A 100 g battery is strapped to the flat deck of a small drone and must neither slide nor chafe. Something grippy goes between them.

Measured in mm from the deck's centre, x across and y along:
- The deck is solid to x = ±12.2, with a cross bar 4.2 wide at y = 0 going on outward.
- Screw heads 1.2 high begin at x = ±15.8 on the cross bar. With a 20 x 20 board, there are others, 3.5 across, at x = ±10, y = ±10. The pack must not rest on them.
- The strap passes through slots that begin at y = ±12.5. When loose, its buckle lies from y = -8.3 forward.
- A push of 50 N on the pack goes through it.
- It should stay on the deck when the pack is changed.
- 300 a year.

Grip and cushioning call for rubber, and a plain rectangle of self-adhesive EPDM does the job: it is cut from sheet and stays on the deck when the pack comes off.

The thickness is 2 mm, which holds the pack 0.8 mm above the screw heads. The deck and its cross bar back 24.4 x 15.5 + 2 x 2.8 x 4.2 = 402 mm² of the pad. Under 50 N the pressure there is 50 / 402 = 0.12 MPa, little for rubber, so that gap largely remains.

Length across the deck is 30 mm. It ends 0.8 mm short of the screw heads on the cross bar and overhangs the solid deck by 2.8 mm on each side, where the cross bar supports its middle. Along the deck it is 15.5 mm, which leaves about 0.6 mm to the loose buckle and 0.5 mm to the screw heads at y = ±10. Corners are rounded to 0.5 mm.

The part in CadQuery (millimetres):

```python
"""Battery pad."""

import cadquery as cq

GRIP_L, GRIP_W, GRIP_T, GRIP_CORNER = 30, 15.5, 2, 0.5

result = (
    cq.Workplane("XY")
    .rect(GRIP_L, GRIP_W)
    .extrude(GRIP_T)
    .edges("|Z")
    .fillet(GRIP_CORNER)
)
```
